The control gear of a bonding machine hangs on one panel, wired at the bench and brought in from the rear. Sixty are needed a year. Sizes are in mm from the panel's centre, x across, y up.

- Two posts take it by M5 screws at x ±315, y −160, 0 and 160.
- It must pass an opening 670 wide and 402 high.
- M4 screws, driven from the front with no reach behind, hold:
  - wire ducts: x ±250 at y 182, 27 and −178; x −250 and 10 at y −5
  - rails: x ±297 and ±13 at y 110; x −227 and 57 at y −80
  - drives: x 170, 225 and 280 at y −152 and −4
  - filter: x −280 at y −132 and −28
- A circuit board takes M3 at x 80 and 130, y −115 and −45.
- The gear weighs about 8.5 kg. The cabinet is dry.

The panel only has to hold 8.5 kg still, but every screw goes in from the front. That calls for captive threads, so I use clinch nuts: 5.4 mm holes for M4 and 4.2 mm for M3. A 2.66 mm sheet gives them enough metal and needs no folded edges at this load: with the panel's own 5.3 kg, about 23 N for each of the six post screws.

The outline is 650 × 394 mm. That leaves 10 mm at each side and 4 mm above and below in the opening, and puts the post holes 10 mm from the edge. Those holes are 5.5 mm clearance for M5. The corners have a 5 mm radius so that they don't catch on the way in.

Galvanised DX51D needs no paint in a dry cabinet, and bare zinc gives the devices' feet a conducting face. The laser cuts the outline and all holes in one pass, so their positions agree without marking out.

CAD program (CadQuery, mm):

```python
"""Backplate."""

import cadquery as cq

PANEL = 2.66
CLEAR = {3: 3.4, 4: 4.5, 5: 5.5, 6: 6.6, 8: 9, 10: 11}
CLINCH = {3: 4.2, 4: 5.4, 5: 6.4, 6: 8.7}  # holes for self-clinching nuts
BACKPLATE_W, BACKPLATE_H, BACKPLATE_SCREW_X, BACKPLATE_SCREW_Y = 650, 394, 315, (-160, 0, 160)
DUCTS = {"field": (0, 182, 600), "signal": (0, 27, 600), "mains": (-120, -5, 360), "power": (0, -178, 600)}  # x, y, length
DUCT_SCREW_IN = 50
DIN_AT = [(-155, 110), (155, 110), (-85, -80)]
DIN_SCREW_X = 142
SERVO_X, SERVO_Y, SERVO_SCREW_Y = (170, 225, 280), -78, 74
FILTER_AT = (-280, -80)
FILTER_SCREW_Y = 52
BOARD_AT = (105, -80)
BOARD_HOLES = (25, 35)


def both(value):
    return (-value, value)


def grid(xs, ys):
    """Every point that the coordinates give; each is one number or several."""
    xs, ys = (v if isinstance(v, tuple) else (v,) for v in (xs, ys))
    return [(x, y) for x in xs for y in ys]


def around(centres, offsets):
    return [(x + dx, y + dy) for x, y in centres for dx, dy in offsets]


DUCT_SCREWS = [(x + end, y) for x, y, length in DUCTS.values() for end in both(length / 2 - DUCT_SCREW_IN)]
DIN_SCREWS = around(DIN_AT, grid(both(DIN_SCREW_X), 0))
DEVICE_SCREWS = around(grid(SERVO_X, SERVO_Y), grid(0, both(SERVO_SCREW_Y))) + around([FILTER_AT], grid(0, both(FILTER_SCREW_Y)))
BOARD_SCREWS = around([BOARD_AT], grid(both(BOARD_HOLES[0]), both(BOARD_HOLES[1])))
BACKPLATE_SCREWS = grid(both(BACKPLATE_SCREW_X), BACKPLATE_SCREW_Y)

result = (
    cq.Workplane("XY")
    .rect(BACKPLATE_W, BACKPLATE_H)
    .extrude(-PANEL)
    .edges("|Z")
    .fillet(5)
    .pushPoints(BACKPLATE_SCREWS)
    .hole(CLEAR[5])
    .pushPoints(DUCT_SCREWS + DIN_SCREWS + DEVICE_SCREWS)
    .hole(CLINCH[4])
    .pushPoints(BOARD_SCREWS)
    .hole(CLINCH[3])
)
```
